A magnetic encoder sits behind the spring-applied brake of a servo motor. This part carries the encoder's reader and the motor's rear cover. Angles and radii are from the motor axis.

- Brake: flat rear face; three M4 screws on a 72 mm circle at 90°, 210° and 330° pass through this part and clamp it.
- Brake lead: 4 mm thick, runs rearward at 270°, 46 mm out.
- Shaft: 14 mm, turning at up to 4,000 rpm.
- Reader: two M3 screws, 33.5 mm out along the 30° line and 14 mm to each side of it.
- Cover: two M4 screws on the 72 mm circle at 150° and 300°; its inside radius here is 49.5 mm.
- The brake's magnet should not disturb the encoder through this part.
- 900 a year are needed.

Everything here bolts to one flat face, so a flat disc does the job. I cut it by laser from 4 mm 5052 aluminium, which is not magnetic and so does not lead the brake's field towards the encoder.

The thickness comes from the threads. The reader and the cover screw straight into the plate, and 4 mm gives eight turns of M3 and nearly six of M4, so no nuts are needed behind it. The brake's three screws pass through 4.5 mm holes.

The disc has a radius of 49.2 mm, which leaves 0.3 mm to the cover and keeps that cover centred. A 22 mm hole clears the shaft by 4 mm all round. At 270° a notch 10 mm wide, open to the edge, lets the brake lead be laid in from the side.

The part in build123d (millimetres):

```python
"""Encoder plate."""

from math import cos, radians, sin
from build123d import *

SIDES = (-1, 1)
CLEAR = {3: 3.4, 4: 4.5, 5: 5.5, 6: 6.6, 8: 9, 10: 11}
MOTOR_D = 104
BRAKE_PCD = 72
ENCODER_PLATE_T = 4
READER_TURN = 30
READER_SCREW = (33.5, 14)


def ring(diameter, angles, z=None):
    """Points on a bolt circle."""
    return [(diameter / 2 * cos(radians(a)), diameter / 2 * sin(radians(a)), *([] if z is None else [z])) for a in angles]


def circles(points, diameter):
    """Round holes in the sketch that is being drawn."""
    with Locations(*points):
        Circle(diameter / 2, mode=Mode.SUBTRACT)


def window(centre, width, height, radius):
    with Locations(centre):
        RectangleRounded(width, height, radius, mode=Mode.SUBTRACT)


READER_SCREWS = [tuple(Vector(READER_SCREW[0], s * READER_SCREW[1]).rotate(Axis.Z, READER_TURN))[:2] for s in SIDES]
MOTOR_COVER_SCREWS = ring(BRAKE_PCD, (150, 300))

with BuildPart() as plate:
    with BuildSketch():
        Circle(MOTOR_D / 2 - 2.8)
        circles([(0, 0)], 22)
        circles(ring(BRAKE_PCD, (90, 210, 330)), CLEAR[4])
        circles(MOTOR_COVER_SCREWS, 4)
        circles(READER_SCREWS, 3)
        window((0, -MOTOR_D / 2 + 2), 10, 16, 3)  # the brake's lead passes
    extrude(amount=ENCODER_PLATE_T)

result = plate.part
```
